An arm sets down a 20 ml glass vial, 22.5 mm across, and a level sensor looks up into it from underneath. Your part holds the vial upright over that sensor.

It stands on a horizontal plate, z = 0. The sensor's flat nose, 28 mm across, comes up through the plate and ends 0.3 mm below that level. The sensor is capacitive and reads up to 15 mm through anything that does not conduct. Its body hangs under the plate and has two M4 threads on a 44 mm circle, which can hold plate, sensor and your part together.

The arm places the vial from above to within a few tenths of a millimetre. Solvent drips are likely. Keep the part within 75 mm across and 20 mm high, so that the gripper's fingers pass over it. We need 10 a year.

The sensor has to see through the floor, which rules out metal. Acetal does not conduct, resists most solvents and turns cleanly, and ten a year suit turning from bar.

The cup is a disc 66 mm across and 16 mm high. A 23 mm socket leaves 0.25 mm round the vial, and a 0.5 mm lead-in at its mouth takes up the arm's error. The socket is 11 mm deep: enough to keep the vial upright, while most of the glass stays free for the fingers.

Below it, a 5 mm floor carries the vial. With the 0.3 mm gap, the liquid starts about 5.3 mm from the sensor plus the glass, well inside its 15 mm range.

A socket without a drain would hold 4.6 ml of drips. They would gather under the vial, nearer to the sensor than its own liquid, and an empty vial could then read as filled. So a slot 4 mm wide, open at the top, runs from the socket's middle out through the rim, square to the line of the screws. It is 1 mm deeper than the socket's floor, so that drips run out from under the vial onto the plate, and it leaves 4 mm of acetal over the sensor.

Two M4 screws run down through cup and plate into the sensor, so one pair holds all three. Their heads are sunk 5 mm, out of the fingers' way. The socket, slot and holes are cut on the mill after turning.

CAD program (CadQuery, mm):

```python
"""Vial cup."""

import cadquery as cq

LEAD_IN = 0.5
CLEARANCE = {2.5: 2.9, 3: 3.4, 4: 4.5, 5: 5.5, 6: 6.6, 8: 9, 10: 11}
COUNTERBORE = {2.5: 5.5, 3: 6.5, 4: 8, 5: 10, 6: 11, 8: 15, 10: 18}

cup = cq.Workplane("XY").circle(66 / 2).extrude(16).faces(">Z").edges().chamfer(1)

# for a 20 ml vial, 22.5 across
cup = cup.faces(">Z").workplane(origin=(0, 0, 0)).circle(23 / 2).cutBlind(5 - 16)
cup = cup.faces(">Z").edges(cq.selectors.RadiusNthSelector(0)).chamfer(LEAD_IN)

# drips run out through this slot
cup = (
    cup.faces(">Z")
    .workplane(origin=(0, 0, 0))
    .pushPoints([(20, 0)])
    .slot2D(40 + 4, 4)
    .cutBlind(4 - 16)
)

# Clearance holes right through, counterbored
cup = (
    cup.faces(">Z")
    .workplane(origin=(0, 0, 0))
    .pushPoints([(0, 44 / 2), (0, -44 / 2)])
    .cboreHole(CLEARANCE[4], COUNTERBORE[4], 5)
)

result = cup
```
